A robotic mower's battery goes in from below. This hatch closes its bay and carries the pack. Datum: middle of the bay, z = 0 at the battery's underside, z up.

- The pack, 160 x 84 mm and 1.3 kg, rests on the hatch at z = 0. Knocks raise its load to 64 N.
- The housing's flat floor lies at z = 1.4. The bay's mouth in it is 163 x 87 mm.
- A sponge gasket lies between hatch and floor: outline 174 x 98 mm with 10 mm corners, 5 mm wide, 2 mm thick when free. It needs about 30% squeeze and must not creep outward.
- Screws of 3.9 mm enter the floor at (±92, ±33) and (±32, ±55.5).
- Wet grass, stones and hose water from below; IP66.
- The owner removes it to change the battery.
- 60,000 a year.

The gasket's squeeze must not depend on how hard an owner turns the screws. Each of the eight screw holes therefore has an 8 mm pad, 1.4 mm high, that lands on the floor. The 2 mm sponge stops at 1.4 mm, which is 30%.

A ridge 1.9 mm wide runs round the outside of the gasket and keeps it from creeping. It is 1.3 mm high, 0.1 less than the gap, so the pads touch first.

The plate is 200 x 122 x 3 mm with 10 mm corners, which takes in all the screws. Its inner face stays flat where the pack rests.

I mould it in PP with 30% glass fibre: it takes up almost no water, and the glass stiffens the plate between screws. Ridge and pads come out of a plain two-plate mould, with 1° of draft on the outer edge.

CAD program (build123d, mm):

```python
"""Battery hatch. z = 0 on its inner face."""

import math
from build123d import *

CUT = Mode.SUBTRACT
SIDES = (1, -1)
DRAFT = 1
BOSS = 8.5
CLEAR = 4.4
BATTERY_Y = 3
HATCH = (200, 122, 3)
HATCH_GAP = 1.4
HATCH_SCREWS = [(sx * x, BATTERY_Y + sy * y) for x, y in ((92, 33), (32, 55.5)) for sx in SIDES for sy in SIDES]
HATCH_GASKET = (174, 98, 10)


def slope(degrees):
    return math.tan(math.radians(degrees))


def oblong(w, h, r, x=0, y=0):
    return [(x - w / 2, y - h / 2, r), (x + w / 2, y - h / 2, r), (x + w / 2, y + h / 2, r), (x - w / 2, y + h / 2, r)]


def outline(corners, inset=0, z=0):
    """A counter-clockwise polygon of (x, y, radius), moved inward by inset; z is a height or a function of x and y."""
    points, arcs = [Vector(c[0], c[1]) for c in corners], []
    for k, p in enumerate(points):
        a, b = (p - points[k - 1]).normalized(), (points[(k + 1) % len(points)] - p).normalized()
        turn = math.atan2(a.cross(b).Z, a.dot(b))
        left = Vector(-a.Y - b.Y, a.X + b.X) / (1 + a.dot(b))
        tip, r = p + left * inset, max(corners[k][2] - math.copysign(1, turn) * inset, 0.3) if corners[k][2] else 0
        run = r * math.tan(abs(turn) / 2)
        arcs.append((tip - a * run, tip + left.normalized() * math.copysign(r / math.cos(turn / 2) - r, turn), tip + b * run))
    arcs = [[Vector(p.X, p.Y, z(p.X, p.Y) if callable(z) else z) for p in arc] for arc in arcs]
    edges = []
    for k, arc in enumerate(arcs):
        edges += [Edge.make_three_point_arc(*arc)] if corners[k][2] else []
        edges.append(Edge.make_line(arc[2], arcs[(k + 1) % len(arcs)][0]))
    return Wire(edges)


def ruled(wires, at=Plane.XY):
    return Solid.make_loft([at * w for w in wires], ruled=True)


def drafted(corners, z0, z1, inset=0, draft=DRAFT, at=Plane.XY):
    """A block on that outline at z0, which narrows toward z1 (a negative draft widens)."""
    if not draft:
        return Solid.extrude(Face(at * outline(corners, inset, z0)), at.z_dir * (z1 - z0))
    return ruled([outline(corners, inset, z0), outline(corners, inset + abs(z1 - z0) * slope(draft), z1)], at)


def plate(corners, z0, z1, inset=0, at=Plane.XY):
    return drafted(corners, z0, z1, inset, 0, at)


def pin(xy, z0, z1, d, draft=0, at=Plane.XY):
    """A round pin of diameter d at z0, which narrows toward z1 (a negative draft widens)."""
    base = Plane(at.from_local_coords((xy[0], xy[1], z0)), x_dir=at.y_dir, z_dir=at.z_dir * math.copysign(1, z1 - z0))
    high = abs(z1 - z0)
    return Solid.make_cone(d / 2, d / 2 - high * slope(draft), high, base) if draft else Solid.make_cylinder(d / 2, high, base)


HATCH_SPOTS = [(x, y - BATTERY_Y) for x, y in HATCH_SCREWS]

with BuildPart() as rim:  # keeps the gasket in its place
    add(plate(oblong(*HATCH_GASKET), 0, HATCH_GAP - 0.1, -2.2))
    add(plate(oblong(*HATCH_GASKET), 0, HATCH_GAP, -0.3), mode=CUT)
with BuildPart() as hatch:
    add(drafted(oblong(*HATCH[:2], 10), 0, -HATCH[2]))
    add(rim.part)
    add([pin(p, 0, HATCH_GAP, BOSS - 0.5, DRAFT) for p in HATCH_SPOTS])
    add([pin(p, 2, -4, CLEAR, 0.5) for p in HATCH_SPOTS], mode=CUT)

result = hatch.part
```
